- Hangs under each end of a sheet metal folder's bed and holds the lower end of a gas spring that balances the folding leaf.
- Datum: the lower front edge of the bed tube, at its end. The bed's underside is level and 80 mm deep from front to back. The tube's long edges are rounded to 8 mm; the datum is where its front and underside would meet.
- The spring pushes on a ball 199.5 mm below the datum, 65 mm in front of it and 26 mm beyond the bed's end. It gives 400 N, nearly straight down, leaning up to 7 degrees as the leaf swings.
- The ball sits on a flat tab, 10 mm thick and 16 mm high, centred at the ball's height. The tab's inner face is flush with the bed's end and it runs back to 50 mm behind the datum.
- At the left end, a 4 mm vent of the closed bed tube opens 20 mm behind the datum and 20 mm in from the end. It must stay open to the air.
- 600 a year, for damp, unheated containers.

The spring's ball lies well in front of the bed and outside it, so the post is bent in two directions as well as pulled. A square tube resists both equally: 40 × 40 × 3 mm in S235. The offsets give 400 N × (85 + 46) mm = 52 N m, about 11 MPa before the spring's lean is added.

It is sawn square at both ends, with no other work. The upper end butts on the flat underside of the bed, except at the front. Its front is flush with the bed's front, which keeps the lever to the ball short. There the bed's edge is rounded, so the post's front wall stands 1.8 to 8 mm clear of it, and this groove must be filled with weld. Its outer side is flush with the bed's end, where the tab lies flat against it.

The length is 208 mm. That ends the post 0.5 mm below the tab's lower edge, so the tab is backed over its full height.

The lower end stays open. The left post then serves as the outlet of the bed tube's vent, and neither post traps water.

The model, in CadQuery:

```python
"""Drop post, drawn lying down: x runs down the post from its upper end.

The origin is the middle of that end, 20 mm behind the datum and 20 mm in from the bed's end.
"""

import cadquery as cq

POST_TUBE = (40, 40, 3, 5)
POST_LENGTH = 208

width, height, wall, radius = POST_TUBE
length = POST_LENGTH

bore = (
    cq.Workplane("YZ")
    .rect(width - 2 * wall, height - 2 * wall)
    .extrude(length)
    .edges("|X")
    .fillet(radius - wall)
)

result = (
    cq.Workplane("YZ")
    .rect(width, height)
    .extrude(length)
    .edges("|X")
    .fillet(radius)
    .cut(bore)
)
```
